- A generator set of 4,060 kg with full tank stands on two channel rails. This part stiffens a rail where a jack lifts it, and gives a transport lashing a hold.
- Each rail is 5 mm steel with its flanges turned outward. Measured from the rail's underside, the flanges' inner faces lie at 5 and 328 mm.
- Measured outward from the web's outer face, the bottom flange ends at 70 mm. A lip hangs from the top flange with its inner face at 65 mm. All inside bends have 5 mm radius.
- There are two places on each rail, 1,020 and 2,520 mm from its end.
- The jack pushes up under the bottom flange. If the set rocks on two jacks, each bears 20 kN.
- The lashing pulls down and outward at about 200 mm height, also with up to 20 kN.
- Outdoors, in rain. Nothing may stand out past the rail.
- 3,200 a year.

A jack under the bare flange would fold it: 20 kN × 35 mm on even 200 mm of 5 mm sheet gives 840 MPa. So I fill the channel with an upright plate, which carries the push into the web.

It is S235, 20 mm thick, plasma cut flat, welded in and powder coated with the skid. Its foot is 52 × 20 mm, so 20 kN presses it with 19 MPa. It is 323 mm high and touches both flanges, with 307 mm of straight edge along the web.

The two corners at the web are cut off by 8 mm, to pass the rail's 5 mm bends. At 60 mm wide, the plate stops where the bend of the top lip begins, and stays inside the rail's outline.

The lashing's eye is 30 mm across, 200 mm up and in the middle of the width. That leaves 15 mm of steel outside it. Tearing out would shear two such strips: 20,000 / (2 × 15 × 20) = 33 MPa.

CAD program (build123d, mm):

```python
"""Lifting rib."""

from build123d import *

HALF = 705
RIGHT = (1, 0, 0)
REAR = (0, 1, 0)
UP = (0, 0, 1)
SKID_H = 333
RAIL_T = 5
WEB = 635
RIB_T = 20
RIB_EYE = 30
RIB_EYE_Z = 200


def polygon(*corners):
    """A closed outline; a third number at a corner rounds it."""
    with BuildSketch() as outline:
        Polygon(*[c[:2] for c in corners], align=None)
        for corner in corners:
            if corner[2:] and corner[2]:
                fillet(outline.vertices().sort_by_distance((*corner[:2], 0))[0], corner[2])
    return outline.sketch


def discs(diameter, at=((0, 0),)):
    with BuildSketch() as outline:
        with Locations(*at):
            Circle(diameter / 2)
    return outline.sketch


def pierced(outline, *openings):
    with BuildSketch() as face:
        add(outline)
        for opening in openings:
            add(opening, mode=Mode.SUBTRACT)
    return face.sketch


def pair(offset, centre=0):
    return centre - offset, centre + offset


ACROSS = {"x": (Plane.YZ, RIGHT), "y": (Plane.XZ, REAR), "z": (Plane.XY, UP)}


def pad(axis, lo, hi, sketch, mode=Mode.ADD):
    plane, way = ACROSS[axis] if isinstance(axis, str) else (axis, axis.z_dir)
    extrude(sketch.moved(Pos(Vector(way) * min(lo, hi)) * plane.location), abs(hi - lo), dir=way, clean=len(sketch.faces()) < 12, mode=mode)


width, top = HALF - WEB - 2 * RAIL_T, SKID_H - RAIL_T
with BuildPart() as rib:
    pad("x", *pair(RIB_T / 2), pierced(polygon((8, RAIL_T), (width, RAIL_T), (width, top), (8, top), (0, top - 8), (0, RAIL_T + 8)), discs(RIB_EYE, [(width / 2, RIB_EYE_Z)])))

result = rib.part
```
